- Joins a gearmotor's carrier to a spacer ring on the side of a slider's rail. Datum: the drive axis.
- Ring side: 25.4 mm across, with four 6-32 threads 9.78 mm from the axis, above, below, left and right.
- Carrier side: four 6-32 threads at the corners of a 26.94 mm square. The carrier reaches 18.75 mm from the axis towards the carriage.
- An 11.5 mm coupler passes through at assembly.
- The carrier must be able to shift 0.25 mm any way before its screws are tightened.
- The moving carriage ends its travel here: two screw heads, 13.47 mm above and below the axis, push with 148 N in all. They must not reach the carrier, and must stop within 19.25 mm of the axis.
- Motor torque: 0.6 N m, 1.8 N m stalled.
- Spare 6-32 clearance for the building set: on the 19.56 mm circle at 45°, and at the corners of an 11.16 x 26.94 mm rectangle.
- 500 a year.

Everything here lies in one plane, so a flat plate does the job: 5052-H32 sheet, 2.5 mm thick, laser-cut and tumbled.

The plate is 38.1 mm square. Its edge therefore stands 19.05 mm from the axis, 0.3 mm beyond the carrier, and the carriage's screw heads land on the sheet with 74 N each.

The central hole is 12.7 mm, which lets the coupler through. Ordinary screw holes are 3.8 mm. The four corner holes are 4.1 mm, giving a 3.5 mm screw 0.3 mm of float all round, enough for the carrier to find its line.

At stall, each corner screw takes 1.8 N m / 19.05 mm / 4 = 24 N, a light load. The narrowest web, between the bore and the ring's screw holes, is 1.5 mm.

CAD program (FreeCAD, mm):

```python
"""Flat bracket."""

import math

import FreeCAD as App
import Part
from FreeCAD import Vector

PITCH, BORE, HUB_CIRCLE, CORNER_CIRCLE = 19.05, 12.7, 19.56, 38.1
HUB_R, CORNER_SQUARE = HUB_CIRCLE / 2, CORNER_CIRCLE / math.sqrt(2)
NEIGHBOUR = 2 * PITCH - CORNER_SQUARE  # between the corner holes of the two next patterns
CUT_D = 3.8
SHARED_D = 4.1
SIDE = 38.1
BRACKET_T = 2.5
CORNER_R = 1


def drill(diameter, x, y):
    return Part.makeCylinder(diameter / 2, BRACKET_T + 2, Vector(x, y, -1))


plate = Part.makeBox(SIDE, SIDE, BRACKET_T, Vector(-SIDE / 2, -SIDE / 2, 0))
upright = [e for e in plate.Edges if e.BoundBox.ZLength > BRACKET_T / 2]
plate = plate.makeFillet(CORNER_R, upright)

holes = [drill(BORE, 0, 0)]
for i in range(8):
    angle = math.radians(i * 360 / 8)
    holes.append(drill(CUT_D, HUB_R * math.cos(angle), HUB_R * math.sin(angle)))
for sx in (-1, 1):
    for sy in (-1, 1):
        holes.append(drill(CUT_D, sx * NEIGHBOUR / 2, sy * CORNER_SQUARE / 2))
        # the motor floats here until the drive shaft has lined it up
        holes.append(drill(SHARED_D, sx * CORNER_SQUARE / 2, sy * CORNER_SQUARE / 2))

result = plate.cut(holes)
Part.show(result)
```
